- Carries a robot's wheel on the end of its steel axle, and must stay on the axle for good. Datum: the axle's centre and the face toward the robot.
- Axle: 15.96 mm spigot, 14 mm long, behind a 24 mm shoulder that meets the datum face. The spigot must also centre the wheel, whose steel disc is 4 mm thick.
- Wheel: four 8.5 mm holes on a 71.4 mm circle. It is changed with one spanner, from outside.
- Four M5 nuts stand on the wheel's inner face, on an 82 mm circle, halfway between those holes. They must not be touched.
- Two small screws on the frame behind, 32 mm either side of the axle, must be reached with a straight driver when the wheel is off.
- Load: 22 N m of bending, 13 N m of torque.
- Wet grass and grit. 240 a year.

A square plate with its corners at the wheel bolts puts metal where the bolts are and keeps it away from the M5 nuts. The sides lie 35.2 mm from the centre, and the nuts' nearest corners 36.4 mm.

It is laser-cut from 7.94 mm S235, which welds to the axle without trouble. The 16 mm bore fits the spigot with 0.04 mm of play. That is finer than the laser cuts, so the bore is cut at 15.5 mm and reamed to 16 H7. About 6 mm of spigot is left beyond the plate, enough to pass through the wheel's disc.

Four M8 threads take bolts screwed in from behind. They then serve as studs, so the wheel hangs on them and comes off with four nuts. The corners are rounded at 10 mm about each bolt, which leaves 6 mm of steel outside the thread.

A notch of 6 mm radius in the middle of each side reaches in to 29 mm from the centre. Turn the axle, and a driver passes straight through to the screws behind.

The model, in FreeCAD:

```python
"""Hub flange. Bolts screwed through it from behind serve as the wheel's studs."""

import math
import FreeCAD as App
import Part
from FreeCAD import Vector

EDGE = 0.5
WHEEL_PCD = 71.4
HUB_T, HUB_CORNER, HUB_BORE, HUB_NOTCH = 7.94, 10, 16, 6  # a straight driver reaches the two screws on the frame through the notches


def polar(radius, count, start=0):
    angles = [math.radians(start + i * 360 / count) for i in range(count)]
    return [Vector(radius * math.cos(a), radius * math.sin(a), 0) for a in angles]


side = WHEEL_PCD / math.sqrt(2) + 2 * HUB_CORNER
flange = Part.makeBox(side, side, HUB_T, Vector(-side / 2, -side / 2, 0))
corners = [e for e in flange.Edges if abs(e.CenterOfMass.z - HUB_T / 2) < 1e-6]
flange = flange.makeFillet(HUB_CORNER, corners)
flange = flange.rotated(Vector(0, 0, 0), Vector(0, 0, 1), 45)

notches = [Part.makeCylinder(HUB_NOTCH, HUB_T + 2, p - Vector(0, 0, 1)) for p in polar(side / 2, 4, 45)]
bore = Part.makeCylinder(HUB_BORE / 2, HUB_T + 2, Vector(0, 0, -1))
flange = flange.cut(notches + [bore])

# the bore's rim on the bottom face
rim = [e for e in flange.Edges if e.CenterOfMass.Length < 1e-4]
flange = flange.makeChamfer(EDGE, rim)

holes = [Part.makeCylinder(8 / 2, HUB_T + 2, p - Vector(0, 0, 1)) for p in polar(WHEEL_PCD / 2, 4)]
flange = flange.cut(holes)

result = flange
Part.show(result)
```
